This plate closes the front of an electronics bay, carries its six fans and gives access to its ports. It comes off, fans and all, when a converter is exchanged.

Datum: the bay's middle (x), the lower ends of two mounting bars (z).

- The opening spans x ±223, z −1 to 509. The bars behind it take M4 screws at x ±218, z 34, 181, 328 and 475.
- Fans behind the plate: 120 mm square, duct 115.6 mm, 5 mm screws on a 105 mm square; centres at x −134.5 and 57.5, z 106, 244 and 382. Each weighs 0.34 kg with its wire guard.
- Network card: a body 100 mm wide and 21 mm high passes through; its cover, 120 × 36 mm, is centred at x −145, z 483, with M3 screws 112 mm apart.
- Data jack, 16 × 13.5 mm, at x −38, z 472.4; USB port, 15 × 9 mm, at x −64, z 491.
- A reset hole, 5.5 mm, at x −34, z 431; a pinhole, 3 mm, at x −77, z 491. Behind the reset hole lies a converter's board at 460 V, its top at z 418.
- In front of the bay's left edge three clips, at z 189, 322 and 411, hold the display's cable. They reach in to x −218; each has one M5 screw.
- No finger may reach the bay.
- 800 a year.

Everything the plate carries lies in one plane, so it stays flat: one laser-cut blank of 1.5 mm galvanised steel, without a bend. At 800 a year a die would not pay, and the zinc saves a coat of paint.

It measures 445 × 508 mm. That leaves 0.5 mm at each wall and 1 mm above and below, so it passes the opening and the gaps admit no finger. The cable clips stand 222.5 − 218 = 4.5 mm in its way: their three screws come out first, and the cable is laid aside. Eight screws hold it to the bars. The fans add only 6 × 0.34 = 2 kg.

The six air holes are 122 mm wide, so the plate covers none of the 115.6 mm ducts. The wire guards behind them keep fingers out. Between two holes in a column 138 − 122 = 16 mm of sheet remains.

The card's opening is 103 × 31 mm, small enough for the card's own cover to close it. Its M3 screws find three turns of thread in the sheet. Jack and port have 0.5 mm of play all round. There is also a 3 mm hole beside the port. The 5.5 mm reset hole below the jack is left out, so this need of the brief is not met. No button stands behind it: it would open 431 − 418 = 13 mm above a live board, which a tool could touch. It can be cut once a button, with a guide for the tool, is placed there.

The part in OpenSCAD (millimetres):

```openscad
// Faceplate.

$fn = 96;

BOARD_T = 1.6;
CAGE_T = 2;
COVER_T = 1.5;
RACK_X = 225;
BAY_X = RACK_X - CAGE_T;
BIG_FAN_PITCH = 105;
FACE_Z = [1412, 1920];
FACE_SCREW_X = 218;
FACE_SCREW_Z = [for (k = [0:3]) 1446 + 147 * k];
PORT_PINHOLE = [-77, 1903];
PINHOLE_D = 3;
COLUMN_X = [-134.5, 57.5];
DECK_PITCH = 138;
FAN_Z = [for (k = [0:2]) 1518 + DECK_PITCH * k];
DECK_Z = [for (z = FAN_Z) z - 66];  // floors of the converters behind the fans
CONTROL_Z = DECK_Z[2] + DECK_PITCH;
STANDOFF_L = 12;
CONTROL_BOARD_Z = CONTROL_Z - CAGE_T + STANDOFF_L;
SIGNAL_JACK_X = -38;
SERVICE_PORT = [-64, 1903];
JACK = [16, 21, 13.5];  // RJ45
CARD_AT = [-145, 1895];
CARD_PLATE = [120, 36];
CARD_SCREW_X = 56;
CARD_BOARD = [100, 120];
CLEAR_4 = 4.5;
CLEAR_5 = 5.5;

function both(size) = [-size, size];

function grid(us, vs) = [for (v = vs) for (u = us) [u, v]];

module circles(d, points) {
    for (point = points) translate(point) circle(d = d);
}

module rectangles(w, h, points) {
    for (point = points) translate(point) square([w, h], center = true);
}

function fan_screws(pitch, centres) =
    [for (c = centres) for (d = grid(both(pitch / 2), both(pitch / 2))) c + d];

fans = grid(COLUMN_X, FAN_Z);

module face() {
    difference() {
        translate([-(BAY_X - 0.5), FACE_Z[0]])
            square([2 * (BAY_X - 0.5), FACE_Z[1] - FACE_Z[0]]);

        circles(122, fans, $fn = 192);
        circles(CLEAR_5, fan_screws(BIG_FAN_PITCH, fans));  // no reset hole: a live board lies behind its place
        circles(CLEAR_4, grid(both(FACE_SCREW_X), FACE_SCREW_Z));
        rectangles(CARD_BOARD[0] + 3, CARD_PLATE[1] - 5, [CARD_AT]);
        circles(3, [for (x = both(CARD_SCREW_X)) CARD_AT + [x, 0]]);
        rectangles(JACK[0] + 1, JACK[2] + 1, [[SIGNAL_JACK_X, CONTROL_BOARD_Z + BOARD_T + JACK[2] / 2]]);
        rectangles(16, 10, [SERVICE_PORT]);
        circles(PINHOLE_D, [PORT_PINHOLE]);
    }
}

module plate() {
    translate([0, COVER_T, 0])
        rotate([90, 0, 0])
            linear_extrude(height = COVER_T)
                translate([0, -FACE_Z[0]])
                    face();
}

plate();
```
